- Job: lower end wall of a DC bus supply's case in a control cabinet. It carries the fan that blows cabinet air up through the unit, and holds the lower edge of the front plate.
- Datum: the unit's middle on its mounting panel; x right, y up, z out. The wall's outer face is at y −159.
- Case: side walls with inner faces at x ±102.5; back with its inner face at z 1.5 and bends of 1.5 mm inside radius.
- Front plate: back face at z 90.5, held by M3 thumb screws at x ±97, y −150.5. It comes off whenever the bus links are serviced.
- Fan: 80 mm square, bore 76.5, holes on a 71.5 mm square, hung below the wall at x 49, z 46; 0.11 kg with its guard.
- Circuit boards inside end at y −140.
- Air up to 40 °C; one per cabinet, 150 a year.

One laser-cut blank of 1.5 mm galvanised sheet gives the wall and three flanges: two at the sides to spot weld to the case, and one at the front for the thumb screws.

- **Flanges:** 14 mm deep. They end at y −145, 5 mm short of the circuit boards.
- **Front flange:** 199 mm wide at its bend, then 204 mm where it passes in front of the side flanges. That puts 5 mm between each screw's centre and the edge; at 199 mm it would be 2.5 mm.
- **Threads:** M3 tapped straight into the sheet, three turns each, for the thumb screws and the fan. No loose nuts can fall into the unit when the front is off.
- **Rear edge:** at z 3, where the bends of the case end, so the wall doesn't ride up on them.
- **Fan hole:** 72 mm, a little under the fan's bore, which leaves 7 mm of sheet to the rear edge.

The model, in FreeCAD:

```python
"""Supply bottom, drawn upside down: half a turn about z from the brief's datum, with the wall's outer face on y = 0."""

import math
import FreeCAD as App
import Part
from FreeCAD import Vector

CASE_SHEET = 1.5
MODULE_D = 92
SUPPLY_W = 208
END_FLANGE, THUMB_INSET = 14, (7, 8.5)
SUPPLY_FAN_AT = (49, 46)
FANS = {120: (105, 115.6, 54, 4.3), 80: (71.5, 76.5, 36, 3.4)}  # hole centres, bore, hub, holes


def grid(nx, dx, ny=1, dy=0, at=(0, 0)):
    return [(at[0] + (i - (nx - 1) / 2) * dx, at[1] + (j - (ny - 1) / 2) * dy) for i in range(nx) for j in range(ny)]


def prism(points, direction, radii):
    """An extruded outline with square corners; radii round its corners, one for each point."""
    edges, ends = [], []
    for i, (p, r) in enumerate(zip(points, radii)):
        a = (points[i - 1] - p).normalize()
        b = (points[(i + 1) % len(points)] - p).normalize()
        ends.append((p + a * r, p + (a + b) * (r * (1 - math.sqrt(0.5))), p + b * r))
    for i, (start, middle, end) in enumerate(ends):
        edges.append(Part.LineSegment(ends[i - 1][2], start).toShape())
        if radii[i]:
            edges.append(Part.Arc(start, middle, end).toShape())
    return Part.Face(Part.Wire(edges)).extrude(direction)


def fan_holes(size, at=(0, 0)):
    return grid(2, FANS[size][0], 2, FANS[size][0], at)


FRONT_SHEET = (MODULE_D - CASE_SHEET, MODULE_D)


def module_end(w):
    """The end wall of a case, its outside on y = 0: side flanges to weld, and a front flange for the thumb screws."""
    t = CASE_SHEET
    inner, front = w - 2 * t, FRONT_SHEET[0]
    x, bottom = inner / 2, 2 * t

    # wall with the side flanges
    sides = prism(
        [
            Vector(-x, -END_FLANGE, bottom),
            Vector(-x, 0, bottom),
            Vector(x, 0, bottom),
            Vector(x, -END_FLANGE, bottom),
            Vector(x - t, -END_FLANGE, bottom),
            Vector(x - t, -t, bottom),
            Vector(-x + t, -t, bottom),
            Vector(-x + t, -END_FLANGE, bottom),
        ],
        Vector(0, 0, front - 4 * t),
        (0, 2 * t, 2 * t, 0, 0, t, t, 0),
    )

    # wall with the front flange
    left = -x + 2 * t
    wall = prism(
        [
            Vector(left, 0, bottom),
            Vector(left, 0, front),
            Vector(left, -END_FLANGE, front),
            Vector(left, -END_FLANGE, front - t),
            Vector(left, -t, front - t),
            Vector(left, -t, bottom),
        ],
        Vector(inner - 4 * t, 0, 0),
        (0, 2 * t, 0, 0, t, 0),
    )
    flange = Part.makeBox(inner - 1, END_FLANGE - 2.5 * t, t, Vector(-(inner - 1) / 2, -END_FLANGE, front - t))

    screws = [
        Part.makeCylinder(3 / 2, t, Vector(px, py, front - t))
        for px, py in grid(2, w - 2 * THUMB_INSET[0], at=(0, -THUMB_INSET[1]))
    ]
    return sides.multiFuse([wall, flange]).removeSplitter().cut(screws)


end = module_end(SUPPLY_W)
fan = (-SUPPLY_FAN_AT[0], SUPPLY_FAN_AT[1])
openings = [(FANS[80][1] - 4.5, fan)] + [(3, p) for p in fan_holes(80, fan)]
end = end.cut([
    Part.makeCylinder(d / 2, CASE_SHEET, Vector(x, -CASE_SHEET, z), Vector(0, 1, 0))
    for d, (x, z) in openings
])

result = end
Part.show(result)
```
